Between a vacuum ejector's housing and its vacuum switch sits this plate. It clamps the housing to the body and gives the switch something to screw into. Datum: lower edge of the 16 x 70 mm joint faces, mid-width; y across, z up.

- Three M2.5 x 22 screws, heads 5 mm wide and 2.1 mm high, at y ±5.4, z 60 and y 0, z 3.7. They pass through the 11.5 mm housing into body threads 6.3 mm deep; the heads must not touch the switch
- Switch: two 2.2 mm tapping screws at y -4.2, z 12 and 53.5, reaching 6 mm in. They must not reach the housing, which has an air bore there
- Vacuum passage at y -4, z 45.5, sealed on both faces by 4 x 1 mm O-rings
- Air pushes the housing off with 0.25 MPa x 400 mm² + 0.7 MPa x 30 mm² = 120 N
- Moving arm, 5 to 50 °C
- 30,000 a year

The switch's screws cannot run on into the housing, so the plate is 8 mm deep: 6 mm for their threads and 2 mm to spare. It is moulded in glass-filled PBT, which is light and holds the tapping screws in plain 1.8 mm holes.

The clamp screws' heads sink 3 mm, which keeps them 0.9 mm below the switch. That leaves 5 mm of plastic under each head and 5.5 mm of thread in the body. The air's pull averages about 40 N a screw, but tightening loads the plastic far more: 0.2 N·m gives 200 N·mm / (0.2 x 2.5 mm) = 400 N, or 30 MPa under the head, where glass-filled PBT stands about 100 MPa. The three screws then clamp with 1200 N against the air's 120 N. The upper two heads reach the sides, where a closed recess would have no wall left, so their recesses are open sideways.

A solid plate would be heavy and sink as it cooled. It is therefore hollow from the housing side, with a 2 mm floor, walls of about 1.75 mm, and bosses only at the screws and the vacuum passage. Recesses 0.75 mm deep at both ends of that passage squeeze the O-rings by a quarter.

CAD program (CadQuery, mm):

```python
"""Adapter plate."""

import cadquery as cq

THICK = 16
BODY_H = 70
ADAPTER_L = 8
EDGE = 0.4
DRAFT = 0.5  # degrees, on the outer sides
GASKET_SEAT = 0.75
FACE_SEAT_D = 6.2
STACK_SCREWS = [(-5.4, 60), (5.4, 60), (0, 3.7)]  # the two upper ones and the low one
STACK_SUNK = 3
SENSE_Y = -4
SENSOR_Z = 45.5
SWITCH_SCREWS = [(-4.2, 12), (-4.2, 53.5)]

floor = ADAPTER_L - 2
back = cq.Workplane("YZ")
inside = cq.Workplane("YZ", origin=(floor, 0, 0))
front = cq.Workplane("YZ", origin=(ADAPTER_L, 0, 0))

outline = cq.Sketch().rect(THICK - 0.1, BODY_H - 0.1).vertices().fillet(EDGE)
recess = cq.Sketch().rect(THICK - 3.6, BODY_H - 3.6).vertices().fillet(1)
adapter = (
    back.center(0, BODY_H / 2)
    .placeSketch(outline)
    .extrude(ADAPTER_L, taper=DRAFT)
    .cut(back.center(0, BODY_H / 2).placeSketch(recess).extrude(floor, taper=1))
)

for y, z in STACK_SCREWS[:2]:
    pad = cq.Sketch().rect(5.6, 8).vertices().fillet(1)
    adapter = adapter.union(inside.center(y * 0.9, z).placeSketch(pad).extrude(-floor, taper=1))
low_y, low_z = STACK_SCREWS[2]
adapter = (
    adapter.union(inside.pushPoints([(low_y, low_z + 0.5)]).circle(8 / 2).extrude(-floor, taper=1))
    .union(inside.pushPoints(SWITCH_SCREWS).circle(5.6 / 2).extrude(-floor, taper=1))
    .union(inside.pushPoints([(SENSE_Y + 0.2, SENSOR_Z)]).circle(8 / 2).extrude(-floor, taper=1))
)

adapter = adapter.cut(back.pushPoints(STACK_SCREWS).circle(2.8 / 2).extrude(ADAPTER_L))
for y, z in STACK_SCREWS[:2]:
    adapter = adapter.cut(front.center(1.5 * y, z).slot2D(abs(y) + 5.3, 5.3).extrude(-STACK_SUNK))
adapter = (
    adapter.cut(front.pushPoints(STACK_SCREWS[2:]).circle(5.3 / 2).extrude(-STACK_SUNK))
    .cut(back.pushPoints(SWITCH_SCREWS).circle(1.8 / 2).extrude(ADAPTER_L))
    .cut(back.pushPoints([(SENSE_Y, SENSOR_Z)]).circle(2 / 2).extrude(ADAPTER_L))
)
for face, inward in ((back, GASKET_SEAT), (front, -GASKET_SEAT)):
    adapter = adapter.cut(face.pushPoints([(SENSE_Y, SENSOR_Z)]).circle(FACE_SEAT_D / 2).extrude(inward))

result = adapter
```
